Inside a microscope stage, motor and switch leads, 3 and 2 mm thick, lie in open milled channels next to moving parts. We need a keeper that stops them rising out. Each channel is 5.5 mm wide. An M2 thread, 3.5 mm deep, sits in the land beside it, 2 mm from the channel's near edge. Beyond the far edge there is room up to 9 mm from the screw; on the other side a slide passes 5.6 mm from the screw. The leads don't move in use, so the only load is their own springiness, but the keeper must not cut them and must come off when a lead is replaced. 600 a year.

The far edge of the channel is 7.5 mm from the screw. A flat strip that reaches 8 mm spans the channel and rests on both lands, so tightening the screw doesn't bend it onto the leads.

I cut it by laser from 1.5 mm acetal. The plastic is smooth against cable jackets and needs no coating, and a flat profile needs no tool. The parts are tumbled to take off the edges.

The strip is 10.5 mm long and 8 wide, with 1.5 mm corner radii. Behind the screw it extends only 2.5 mm, which leaves 3.1 mm to the passing slide. The 2.4 mm hole takes an M2 x 4 pan head screw, which enters the 3.5 mm thread by 2.5 mm. One screw is enough for such light loads, and the clip can swing aside once it is slackened.

CAD program (build123d, mm):

```python
"""Wire clip. Lies across the wire channel"""

from build123d import *

CLEAR = {2: 2.4, 2.5: 2.9, 3: 3.4, 4: 4.5}
CLIP_L = 10.5
CLIP_W = 8
CLIP_T = 1.5


def span(x0, x1, y0, y1, radius=0, mode=Mode.ADD):
    """A rectangle of the open sketch, by its sides."""
    with Locations(((x0 + x1) / 2, (y0 + y1) / 2)):
        if radius:
            RectangleRounded(abs(x1 - x0), abs(y1 - y0), radius, mode=mode)
        else:
            Rectangle(abs(x1 - x0), abs(y1 - y0), mode=mode)


with BuildPart() as clip:
    with BuildSketch():
        span(-CLIP_W / 2, CLIP_W / 2, 2.5 - CLIP_L, 2.5, 1.5)
        Circle(CLEAR[2] / 2, mode=Mode.SUBTRACT)
    extrude(amount=CLIP_T)

result = clip.part
```
